- Keeps the front edge of a pool cleaner's floor shoe from scraping, and rolls it over joints and small stones.
- It snaps into a clip on the shoe: 24.8 mm wide, for an 8 mm axle, open upward. It must turn freely there and stay centred.
- Datum: the clip's axis at mid-width. The shoe's underside lies 11 mm below the axis.
- The shoe's middle strip, 24.8 mm wide, runs on under the clip and curls up in front. Outside that strip the room is free as far back as 11 mm behind the axis; there the shoe's full-width sole begins, its top 8 mm below the axis.
- Neighbouring shoes repeat every 50.2 mm.
- Push from an obstacle: up to 70 N.
- Always under water, with sand; no grease.
- Four per machine, 240,000 a year.

The shoe's middle strip passes under the clip, so the roller can touch the floor only on either side of it. It becomes two drums joined by one 8 mm axle, moulded together in acetal. There is nothing to assemble, and acetal turns wet in its clip without grease.

The drums are 24 mm in diameter. Their radius of 12 mm, against the 11 mm height of the axis, keeps the shoe's underside 1 mm clear. They pass the edge of the full-width sole behind them by about 1.5 mm. Their inner faces stand 0.25 mm from the clip on each side, which centres the roller. Overall it is 49 mm wide, leaving 1.2 mm to the next one.

Solid drums would sink in cooling. Each is hollow from its outer end, and the axle is cored from both ends up to a thin web in the middle. Walls are about 2 mm throughout. The axle is still strong: a stone can put the whole 70 N on one drum's outer edge, 12.1 mm from the clip, and that gives about 18 MPa, where acetal yields at about 60 MPa.

The mould parts along the axle, with one slide for each drum.

CAD program (build123d, mm):

```python
"""Skirt roller."""

import functools
import math
from build123d import *

SKIRT_W = 49
CLIP_W = 24.8
WHEELIE_D = 24
WHEELIE_AXLE_D = 8


def runs(corners, inset=0):
    """The lines (two points) and arcs (three) round corners (u, v) or (u, v, radius), moved inward by inset."""
    points = [Vector(*c[:2]) for c in corners]
    ring = list(zip(points[-1:] + points, points, points[1:] + points[:1]))
    way = sum(p.cross(q).Z for _, p, q in ring)
    bends = []
    for (before, p, after), corner in zip(ring, corners):
        a, b = (before - p).normalized(), (after - p).normalized()
        half, middle = math.acos(a.dot(b)) / 2, (a + b).normalized()
        shift = inset if way * b.cross(a).Z > 0 else -inset
        p += middle * (shift / math.sin(half))
        r = max(corner[2] - shift, 0.1) if corner[2:] and corner[2] else 0
        bends.append((p + a * (r / math.tan(half)), p + middle * (r / math.sin(half) - r), p + b * (r / math.tan(half))))
    return [run for bend, following in zip(bends, bends[1:] + bends[:1]) for run in (bend, (bend[2], following[0])) if (run[0] - run[-1]).length > 1e-6]


def edge(run):
    return Edge.make_three_point_arc(*run) if len(run) == 3 else Edge.make_line(*run)


def outline(corners, inset=0):
    return Face(Wire([edge(run) for run in runs(corners, inset)]))


@functools.cache
def make_skirt_roller():
    """Two hollow drums on one axle"""
    r, axle, inner, end = WHEELIE_D / 2, WHEELIE_AXLE_D / 2, CLIP_W / 2 + 0.25, SKIRT_W / 2
    half = [(axle, inner), (r, inner + 0.5, 1.2), (r, end, 0.5), (r - 1.9, end), (r - 2.1, inner + 2.5), (2, inner + 2.2), (1.8, 1), (0, 1)]
    with BuildPart() as roller:
        with BuildSketch(Plane.XZ):
            add(outline(half + [(c[0], -c[1], *c[2:]) for c in half[::-1]]))
        revolve(axis=Axis.Z)
    return roller.part


result = make_skirt_roller()
```
